- First stage of a toy-sized gearbox: it must turn an 18-tooth wheel once for every 18 turns of the motor.
- Datum: the motor's front face, measured along its shaft.
- Shaft: 2 mm, knurled, 9.5 long; a nose takes up the first 1.6.
- Wheel: acetal, module 0.5, 20° pressure angle, straight teeth with a 3.5 face. Its axis crosses at right angles, 7.5 from the datum and 7.0 from the shaft's axis.
- Right-hand thread, from the direction in which the output must turn.
- Housing walls: 4.2 from the shaft's axis on the side away from the wheel, and 16.5 from the datum. The roof is 3.5 above the shaft's axis.
- 0.5 mN m at 9,000 rpm; 3 mN m when locked. Greased.
- 200,000 a year.

Eighteen turns for 18 teeth means a single start, with a lead of π × 0.5 = 1.57. The wheel's pitch radius is 4.5, which leaves 2.5 for the worm: 5 at the pitch line, 6 over the thread and 3.8 at its root. The 1.95 bore then leaves 0.9 of wall, enough for a press fit on the knurl.

The wheel's teeth dip into the thread over 3 mm to each side of its axis. A length of 8.5, starting 2.5 from the motor's face, covers that and grips 7 mm of shaft. The grooves are 0.15 wider than half the lead, as play for straight teeth that meet a sloping thread.

I choose nylon because it runs better on acetal than acetal on itself. Locked, the motor turns the thread with 3 / 2.5 = 1.2 N round its pitch line. The thread advances 1.57 in a turn of 15.7, so along the shaft it bears up to ten times that, 12 N, with friction left out. On 3 mm of thread, 1.07 thick at its root and loaded at its tip, 1.1 higher, that gives 6 × 12 × 1.1 / (3 × 1.07²) = 23 MPa; moist nylon yields at about 40, so it holds. The worm is moulded lying in the parting face, with a slide for the bore, so nothing has to be unscrewed from the tool.

The model, in CadQuery:

```python
"""Worm. Single start, right hand; a groove faces +x where the wheel meets it, at z = 5.
z = 0 is the end by the motor, 2.5 from the motor's front face; z runs away from the motor."""

from math import pi, radians, tan
import cadquery as cq

LEAD = 0.3
MOTOR_BORE = 1.95
MODULE = 0.5
PRESSURE = 20
BACKLASH = 0.1
WORM_PITCH_D = 5
WORM_L = 8.5
WORM_Y = 5

lead, pitch = pi * MODULE, WORM_PITCH_D / 2
tip, root = pitch + MODULE, pitch - 1.2 * MODULE
half = lambda r: lead / 4 + BACKLASH * 0.75 + (r - pitch) * tan(radians(PRESSURE))
section = [(root, -half(root)), (tip + 0.1, -half(tip + 0.1)), (tip + 0.1, half(tip + 0.1)), (root, half(root))]


def cap(z):
    """The groove's section, standing on the +x side at height z."""
    points = [cq.Vector(r, 0, z + dz) for r, dz in section]
    return cq.Face.makeFromWires(cq.Wire.makePolygon(points, close=True))


# The groove runs past both ends of the worm, one turn after another.
faces = [cap(WORM_Y - 4 * lead), cap(WORM_Y + 3 * lead)]
for k in range(-4, 3):
    helices = [
        cq.Wire.makeHelix(lead, lead, r, center=cq.Vector(0, 0, WORM_Y + k * lead + dz)).Edges()[0]
        for r, dz in section
    ]
    for i in range(4):
        faces.append(cq.Face.makeRuledSurface(helices[i], helices[(i + 1) % 4]))
groove = cq.Workplane(obj=cq.Solid.makeSolid(cq.Shell.makeShell(faces)))

# A straight moulded hole with a lead-in at its mouth.
bore_r = MOTOR_BORE / 2
bore = (
    cq.Workplane("XZ")
    .polyline([(0, 0), (bore_r + LEAD, 0), (bore_r, LEAD), (bore_r, WORM_L), (0, WORM_L)])
    .close()
    .revolve(360, (0, 0), (0, 1))
)

worm = (
    cq.Workplane("XY")
    .circle(tip)
    .extrude(WORM_L)
    .rotate((0, 0, 0), (0, 0, 1), 90)
    .cut(groove)
    .cut(bore)
)

result = worm
```
